Cables for both cleaning stations, the door locks, the touch panel and the stop button of a wafer washer run along the operator's side under the decks, and this tray carries them; 40 are needed a year. It hangs on two frame posts that have M5 threads in their inner faces, 1,015 mm apart at one height. The bundle, about 24 mm thick and not to be bent tighter than 70 mm, arrives square to the tray from the machine's middle, 35 mm past the near thread; cables leave it upwards at several places along the way, and water tubes cross above, with their undersides 5 mm below the height of the threads.

The tray is an open trough of 1.5 mm stainless 304, 60 mm wide, 40 mm high and 1,045 mm long, laser-cut and folded. It needs no paint under water tubes. The open top lets each cable rise to its station wherever it has to.

Its sides stop 15 mm below the post threads, so the water tubes pass about 10 mm above them. Only two ears, 30 mm wide, rise higher to take the M5 screws, at the ends where no tube crosses.

The bundle comes in from the side. There the wall is left out for the first 132 mm, so a bend of 70 mm touches no cut edge, and a 50 mm wide tongue reaches 55 mm beyond that side to support the bundle before it turns.

Eight pairs of 5.5 mm holes, one on the tongue and seven along the floor, take cable ties, most of them where a cable branches off. The remaining side wall has a row of upright slots.

CAD program (build123d, mm):

```python
"""Front raceway. Its origin is the lower near corner, on the posts' inner faces; the near thread lies at y = 15, z = 55."""

from collections import namedtuple
from build123d import *

X, Y, Z = Vector(1, 0, 0), Vector(0, 1, 0), Vector(0, 0, 1)
ADD, CUT = Mode.ADD, Mode.SUBTRACT
HERE = [Location()]
SIDES = (-1, 1)
SHEET = 1.5
DEPTH = 40
FRONT_POST_X = 65
TRAY_Y0 = 60
TRAY_Y1 = 1105
RACEWAY = (60, 40)
TIE_HOLE = 5.5
TIE_SPAN = 12
RACEWAY_MOUTH, RACEWAY_TONGUE = 132, (115, 25, 75)
CAP = "ISO4762"
BUTTON = "ISO7380"
GRUB = "ISO4026"
CLEARANCE = {3: 3.4, 4: 4.5, 5: 5.5, 6: 6.6, 8: 9}
HEADS = {  # across, high, key
    CAP: {3: (5.5, 3, 2.5), 4: (7, 4, 3), 5: (8.5, 5, 4), 6: (10, 6, 5), 8: (13, 8, 6)},
    BUTTON: {3: (5.7, 1.65, 2), 4: (7.6, 2.2, 2.5), 5: (9.5, 2.75, 3)},
    GRUB: {3: (3, 0, 1.5), 4: (4, 0, 2)},
}
Screws = namedtuple("Screws", "kind d length grip sink places")


def lay(origin, x_dir, z_dir):
    return Location(Plane(origin, x_dir=x_dir, z_dir=z_dir))


def grid(xs, ys, zs):
    return [(x, y, z) for x in xs for y in ys for z in zs]


def each(outer, *inner):
    """The inner places, repeated in each outer one."""
    return [a * b for a in outer for b in inner]


def screws(kind, d, length, grip, way, points, on=HERE, sink=0):
    """Screws whose heads bear at the points and whose shanks point along way, clear for grip and then in thread."""
    return Screws(kind, d, length, grip, sink, each(on, *(Location(Plane(p, z_dir=-way)) for p in points)))


def block(x0, x1, y0, y1, z0, z1, mode=ADD):
    with Locations((min(x0, x1), min(y0, y1), min(z0, z1))):
        Box(abs(x1 - x0), abs(y1 - y0), abs(z1 - z0), align=Align.MIN, mode=mode)


def rods(d, starts, way, length, mode=ADD):
    with Locations(*(Location(Plane(p, z_dir=way)) for p in starts)):
        Cylinder(d / 2, length, align=(Align.CENTER, Align.CENTER, Align.MIN), mode=mode)


def holes(d, starts, way, depth):
    rods(d, starts, way, depth, CUT)


def tie_holes(seats, wall, on=HERE, sides=SIDES):
    """Holes for a cable tie astride each seat, whose x runs along the bundle and z out of the face. Beside an edge, one hole will do."""
    for seat in each([on[0].inverse()], *seats):
        holes(TIE_HOLE, [(seat * Pos(0, side * TIE_SPAN / 2, 0)).position for side in sides], -seat.z_axis.direction, wall)


def outline(plane, corners):
    """A sketch through corners (u, v), or (u, v, radius) where it is rounded."""
    with BuildSketch(plane) as shape:
        turn = sum(a[0] * b[1] - a[1] * b[0] for a, b in zip(corners, [*corners[1:], corners[0]]))
        Polygon(*(c[:2] for c in (corners if turn > 0 else corners[::-1])), align=None)
        for radius in sorted({c[2] for c in corners if len(c) > 2 and c[2]}):
            fillet([shape.vertices().sort_by_distance((c[0], c[1], 0))[0] for c in corners if c[2:] == (radius,)], radius)
    return shape.sketch


def prism(axis, start, end, corners, mode=ADD):
    """An outline extruded along an axis. Its corners are (y, z) along X, (x, z) along Y and (x, y) along Z."""
    plane = Plane.YZ.offset(start) if axis == X else Plane.XZ.offset(-start) if axis == Y else Plane.XY.offset(start)
    extrude(outline(plane, corners), amount=end - start, dir=axis, mode=mode)


def oblong(u0, u1, v0, v1, radius):
    return [(u0, v0, radius), (u1, v0, radius), (u1, v1, radius), (u0, v1, radius)]


def folded(axis, start, end, line, t):
    """Sheet with one face on the line and its metal to the left of it, bent to an inside radius of t."""
    ways = [(Vector(b) - Vector(a)).normalized() for a, b in zip(line, line[1:])]
    right, left = [], []
    for point, before, after in zip(line, [ways[0], *ways], [*ways, ways[-1]]):
        back = Vector(point) + Z.cross(before + after) * (t / (1 + before.dot(after)))
        turn = before.cross(after).Z
        radii = (0, 0) if abs(turn) < 1e-6 else (2 * t, t) if turn > 0 else (t, 2 * t)
        right.append((*point, radii[0]))
        left.append((back.X, back.Y, radii[1]))
    prism(axis, start, end, right + left[::-1])


def bore_for(group, on, d, top, depth):
    places = [seat.inverse() * place * Pos(0, 0, top) for seat in on for place in group.places]
    distinct = {tuple(round(v, 2) + 0 for v in (*p.position, *p.z_axis.direction)): p for p in places}
    with Locations(*distinct.values()):
        Cylinder(d / 2, depth, align=(Align.CENTER, Align.CENTER, Align.MAX), mode=CUT)


def clear(*groups, on=HERE):
    """Clearance holes and counterbores for these screws, in a piece that stands at the places on."""
    for group in groups:
        bore_for(group, on, CLEARANCE[group.d], 0, group.grip)
        if group.sink:
            bore_for(group, on, HEADS[group.kind][group.d][0] + 1, group.sink, group.sink)


FRONT_RACEWAY, FRONT_RACEWAY_L = [Pos(FRONT_POST_X + DEPTH, TRAY_Y0, 752)], TRAY_Y1 - TRAY_Y0
FRONT_RACEWAY_TIES = [lay((100, 50, SHEET), X, Z), *(lay((RACEWAY[0] / 2, y, SHEET), Y, Z) for y in (160, 310, 410, 540, 670, 800, 944))]
FRONT_RACEWAY_SCREWS = screws(BUTTON, 5, 10, SHEET, -X, grid([SHEET], (15, FRONT_RACEWAY_L - 15), [RACEWAY[1] + 15]), FRONT_RACEWAY)
length = FRONT_RACEWAY_L
place = FRONT_RACEWAY
fixing = FRONT_RACEWAY_SCREWS
ties = FRONT_RACEWAY_TIES
window_ys = ()

width, height = RACEWAY
with BuildPart() as tray:
    folded(Y, 0, length, [(0, height), (0, 0), (width, 0), (width, height)], SHEET)
    for x, y, z in ((place[0].inverse() * p).position for p in fixing.places):
        prism(X, 0, SHEET, [(y - 15, height), (y + 15, height), (y + 15, z + 10, 4), (y - 15, z + 10, 4)])
    with BuildSketch(Plane.YZ.offset(width)) as comb:
        with Locations((length / 2, height / 2 + 2)), GridLocations(20, 1, int(length // 20) - 1, 1):
            SlotOverall(24, 8, rotation=90)
    extrude(comb.sketch, amount=-SHEET, mode=CUT)
    for y in (y - place[0].position.Y for y in window_ys):
        prism(Z, 0, SHEET, oblong(8, width - 8, y - 50, y + 50, 8), CUT)
    if not window_ys:
        (reach, y0, y1), root = RACEWAY_TONGUE, width - 3 * SHEET
        block(root, width, 0, RACEWAY_MOUTH, 0, height, CUT)
        prism(Z, 0, SHEET, [(root, y0), (reach, y0, 4), (reach, y1, 4), (root, y1)])
    tie_holes(ties, SHEET)
    clear(fixing, on=place)

result = tray.part
```
